The back half of a cabinet cooler's case hangs on the cabinet wall and carries the parts inside. Positions: (up, left) in mm from the middle of its back, seen from the room.
- Back 720×250. A 6 wide gasket seats 25 out, with a 20 drain gap at the bottom.
- A core 234 wide enters from the front.
- M6 blind nuts (Ø9) at (±211, ±103).
- Air inlet Ø120 at (261, −14), guard screws Ø3.5 on a 110 square; outlet 60×222 at (−116, 0).
- Cable bushes (Ø11.1, 10 across flats) at (±290, 95); M4 earth screws at (290, 84), (−290, 75).
- 3.2 rivets at (±335, 118), (±284, 118), (±289, −104), (±229, −104).
- Long sides: four clamps at ±233, each on two 2.9 screws 17 apart, 12 out, pulling 125 N.
- Left side: Ø10 spare cable holes 10 out, at ±302, ±320.
- Dust-tight corners; at most 3 kg; 2,000 a year.

The back must be open to the front, carry a gasket and stay under 3 kg. I laser-cut it from 1 mm DC01 steel, fold it, weld the corners and powder coat it. About 0.21 m² of sheet at 7.85 kg/m² per millimetre weighs 1.7 kg; 2 mm sheet would weigh 3.3 kg.

A 25 mm rim stiffens the back and ends in a 7 mm lip for the gasket. The lips leave 236 mm between the long sides, so the 234 mm core passes with 1 mm on each side.

Every bend has the same 1 mm inside radius, so one tool setting serves. Reliefs 8 mm long end the long bends, where the punch passes between the end lips. The corner welds close them again. The lips are mitred.

The clamp holes are 3.1 mm for 2.9 mm screws, which keeps the clamps from slipping under load. A 20 mm notch through the bottom lip lets water out.

Powder coat insulates, so a tray coated all over may leave the case without its earth. Before coating, a 10 mm circle round each of the two earth screw holes is masked on the inside, so that washer and nut seat on bare steel. A smear of contact grease at assembly keeps the bare ring round the washer from rusting.

The model, in CadQuery:

```python
"""Tray, drawn lying on its back: x is up on the wall, y is left and z is out, from the middle of the back."""

import cadquery as cq

LENGTH = 720
WIDTH = 250
SHEET, RIM, LIP, CORNER_GAP = 1, 25, 7, 0.2
RELIEF = 8  # ends the long bends where the punch passes between the end lips
RETURN_X, RETURN_L, SLOT_W = -116, 60, 222  # outlet of the cabinet air
MOUNT_X, MOUNT_Y, MOUNT_HOLE = 211, 103, 9  # M6 blind nuts, ISO 261
CABLE_X, CABLE_Y, EARTH_YS = 290, 95, (75, 84)
BUSH_HOLE, BUSH_FLATS = 11.1, 10
PLUG_XS, PLUG_Z, PLUG_HOLE = (-320, -302, 302, 320), 10, 10
RIVETS, RIVET_HOLE = ((-335, 118), (-284, 118), (-289, -104), (-229, -104)), 3.3
DRAIN_W = 20  # gap in lip and gasket at the lower end
FAN_X, FAN_Y, INLET_D = -261, -14, 120
GUARD_SCREWS = 110
CLEAR = 3.5
M4_CLEAR = 4.5
CLAMP_X = 233
CLAMP_SCREWS = 17
RIM_HOLE = 3.1
TRAY_SCREW_Z = 12
UP = (True, True, False)
BOTH = (-1, 1)


def back_openings():
    bush = (
        cq.Workplane("XY")
        .circle(BUSH_HOLE / 2)
        .extrude(SHEET)
        .intersect(cq.Workplane("XY").box(2 * BUSH_HOLE, BUSH_FLATS, SHEET, centered=UP))
    )
    openings = (
        cq.Workplane("XY")
        .pushPoints(RIVETS)
        .circle(RIVET_HOLE / 2)
        .extrude(SHEET)
        .union(
            cq.Workplane("XY")
            .pushPoints([(MOUNT_X, s * MOUNT_Y) for s in BOTH])
            .circle(MOUNT_HOLE / 2)
            .extrude(SHEET)
        )
        .union(bush.translate((CABLE_X, CABLE_Y, 0)))
        .mirror("YZ", union=True)
    )
    earth = (  # masked 10 wide on the inside before powder coating
        cq.Workplane("XY")
        .pushPoints([(s * CABLE_X, y) for s, y in zip(BOTH, EARTH_YS)])
        .circle(M4_CLEAR / 2)
        .extrude(SHEET)
    )
    fan = cq.Workplane("XY", origin=(-FAN_X, FAN_Y, 0))
    inlet = fan.circle(INLET_D / 2).extrude(SHEET)
    guard = fan.rarray(GUARD_SCREWS, GUARD_SCREWS, 2, 2).circle(CLEAR / 2).extrude(SHEET)
    outlet = (
        cq.Workplane("XY", origin=(RETURN_X, 0, 0))
        .rect(RETURN_L, SLOT_W)
        .extrude(SHEET)
        .edges("|Z")
        .fillet(1)
    )
    return openings.union(earth).union(inlet).union(guard).union(outlet)


def clamp_screw_xs():
    return [s * CLAMP_X + t * CLAMP_SCREWS / 2 for s in BOTH for t in BOTH]


tray = cq.Workplane("XY")
for plane, span, run in (("YZ", WIDTH, LENGTH), ("XZ", LENGTH, WIDTH)):
    section = cq.Workplane(plane, origin=(0, 0, RIM / 2))
    flat, upright = span - 4 * SHEET, RIM - 4 * SHEET  # between the bends
    reach = run / 2 - 2 * SHEET
    # back, rims and lips
    channel = section.rect(flat, upright).offset2D(2 * SHEET).extrude(reach, both=True)
    inside = section.rect(flat, upright).offset2D(SHEET).extrude(reach, both=True)
    mouth = section.center(0, RIM / 2).rect(span - 2 * LIP, RIM).extrude(reach, both=True)
    # the corner welds also fill the reliefs; their beads aren't drawn
    rims = (
        section.pushPoints([(s * (span - SHEET) / 2, 0) for s in BOTH])
        .rect(SHEET, upright)
        .extrude(run / 2 - SHEET - CORNER_GAP, both=True)
    )
    tray = tray.union(channel.cut(inside).cut(mouth)).union(rims)

for s in BOTH:
    for t in BOTH:
        tray = tray.cut(
            cq.Workplane("XY", origin=(s * LENGTH / 2, t * WIDTH / 2, RIM - 2 * SHEET))
            .transformed(rotate=(0, 0, 45 * s * t))
            .box(4 * LIP, 2 * CORNER_GAP, 2 * SHEET, centered=UP)
        )  # mitres
tray = tray.cut(
    cq.Workplane("XY")
    .rarray(LENGTH - 4 * SHEET - RELIEF, WIDTH - 2 * SHEET, 2, 2)
    .box(RELIEF, 2 * SHEET, 2 * SHEET, centered=UP)
)
tray = tray.cut(
    cq.Workplane("XY", origin=(-LENGTH / 2, 0, RIM - 2 * SHEET))
    .box(2 * LIP, DRAIN_W, 2 * SHEET, centered=UP)
)
tray = tray.cut(back_openings())
tray = tray.cut(
    cq.Workplane("XZ")
    .pushPoints([(x, TRAY_SCREW_Z) for x in clamp_screw_xs()])
    .circle(RIM_HOLE / 2)
    .extrude(WIDTH, both=True)
)
tray = tray.cut(
    cq.Workplane("XZ")
    .pushPoints([(x, PLUG_Z) for x in PLUG_XS])
    .circle(PLUG_HOLE / 2)
    .extrude(-WIDTH)
)

result = tray
```
